Carry a floodlight out to the side of a drone's leg.

- The bracket on the leg has a level socket, 14.2 mm bore and 16 mm deep.
- The floodlight weighs 190 g. Its clamp is made for a 14 mm round tube, grips 22 mm of it, and ends 74 mm from the socket's floor. The lamp's middle is 94 mm from that floor.
- The lamp is turned in its clamp to aim it up and down.
- Loads: a 3 g landing, and a hand that leans on the lamp with 50 N.
- The lamp's cable runs outside.
- Outdoors, wet; 100 a year.

Clamp and socket settle the outside diameter, 14 mm, and the length, 74 mm. The open question is how much metal to put inside.

The hand is the worst load: 50 N at 78 mm from the socket's mouth is 3.9 N m. A tube with a 1.5 mm wall has a section modulus of 167 mm³, so it sees 23 MPa. The landing adds next to nothing, at 5.6 N. Plain 6061-T6 is ample, and a solid bar would only add weight.

I don't go thinner, because the clamp squeezes the tube and a dented one would no longer let the lamp turn. It is drawn tube, sawn square and left bare. No holes or flats are needed: the round surface lets the lamp turn to any angle, and the inner end is bonded into the socket.

The part in build123d (millimetres):

```python
"""Boom."""

import math
from build123d import *

LEG_SPLAY = 8
TRACK = 582
SKID_Z = 26.5
FLOOD_AT = (-320, 485)
FLOOD = (40, 36, 84)
BOOM_D = 14
BOOM_Z = 514
CLEAR = {2.5: 2.9, 3: 3.4, 4: 4.5, 5: 5.5, 6: 6.6}
SUB = Mode.SUBTRACT


def tan(angle):
    return math.tan(math.radians(angle))


def leg_x(z):
    """Half the distance between the legs' axes at height z."""
    return TRACK / 2 - (z - SKID_Z) * tan(LEG_SPLAY)


BOOM_X = (-round(leg_x(BOOM_Z)) - 4, FLOOD_AT[0] + FLOOD[0] / 2)
d = BOOM_D
wall = 1.5
length = BOOM_X[0] - BOOM_X[1]
bolt = 0

with BuildPart() as tube:
    Cylinder(d / 2, length)
    Hole(d / 2 - wall)
    if bolt:
        Cylinder(CLEAR[bolt] / 2, d, rotation=(90, 0, 0), mode=SUB)

result = tube.part
```
